- Job: closes the blind end of a hydraulic cylinder, passes its force to the mounting bar and stops the retracting rod.
- Datum: the face towards the mounting bar, z = 0.
- Mounting bar, S355: 32 x 30 mm section, its end at z = 0 bevelled at 45 degrees all round for a flush weld, down to a central pilot 21.9 mm across and 4 mm long.
- Barrel, S355 tube: starts at z = 52; 48.3 mm outside, 38.5 mm inside, outer edge bevelled 4.15 mm at 45 degrees. Its bore must stay clear from z = 62 on.
- Rod: its 13.7 mm end face must stop at z = 54. A lock nut round it reaches down to z = 57.9; its collar is 22.6 mm across, its hexagon 27.7 mm over corners.
- Oil at 207 bar, surges of 310. The rod lands with 15.7 kN, or 23.6 kN in a surge.
- Quantity: 2,000 a year. Used outdoors in mud.

Both neighbours are S355, so this is S355 bar too, turned in two chuckings and welded to each.

A 38.45 mm spigot, 10 mm long, centres the tube and backs the weld. The cap's edge has the same 4.15 mm bevel as the tube, which makes a 90 degree V with its root at 40 mm. If oil reaches that root, a surge puts 39 kN on 576 mm² of weld, or 68 MPa.

The spigot's end has a pocket 29 mm across and 8 mm deep. It clears the nut, and its floor at z = 54 takes the rod's end on solid steel: 23.6 kN on 147 mm² is 160 MPa. The spigot ends at z = 62, as the bore requires.

On the other face, a socket 22 mm across and 4 mm deep locates the bar. The 1.5 mm edge chamfer leaves a 45.3 mm flat, enough for the bar's 43.9 mm diagonal.

The model, in CadQuery:

```python
"""Base cap."""

import cadquery as cq

TUBE_D = 48.3
SEAM_AT = 52
EDGE = 0.5  # broken edges
SLIP = 0.05
ROOT_D = 40  # root of the ring weld's V; the first pass fuses it down to the cap's spigot
TANG_SOCKET_D, TANG_SOCKET_L = 22, 4
CAP_CHAMFER = 1.5
SPIGOT_L = 10
POCKET_D, POCKET_DEPTH = 29, 8  # clears the lock nut; the rod's end stops on its floor
RUNOUT_D = 38.5  # the barrel's bore at this end, which seats the spigot
RING_BEVEL = (TUBE_D - ROOT_D) / 2

spigot = RUNOUT_D - SLIP
cap = (
    cq.Workplane("XY")
    .circle(TUBE_D / 2)
    .extrude(SEAM_AT)
    .faces(">Z").edges().chamfer(RING_BEVEL)
    .faces("<Z").edges().chamfer(CAP_CHAMFER)
    .faces(">Z").workplane()
    .circle(spigot / 2)
    .extrude(SPIGOT_L)
    .faces(">Z").edges().chamfer(EDGE)
    .faces(">Z").workplane()
    .circle(POCKET_D / 2)
    .cutBlind(-POCKET_DEPTH)
    .faces("<Z").workplane()
    .circle(TANG_SOCKET_D / 2)
    .cutBlind(-TANG_SOCKET_L)
)

result = cap
```
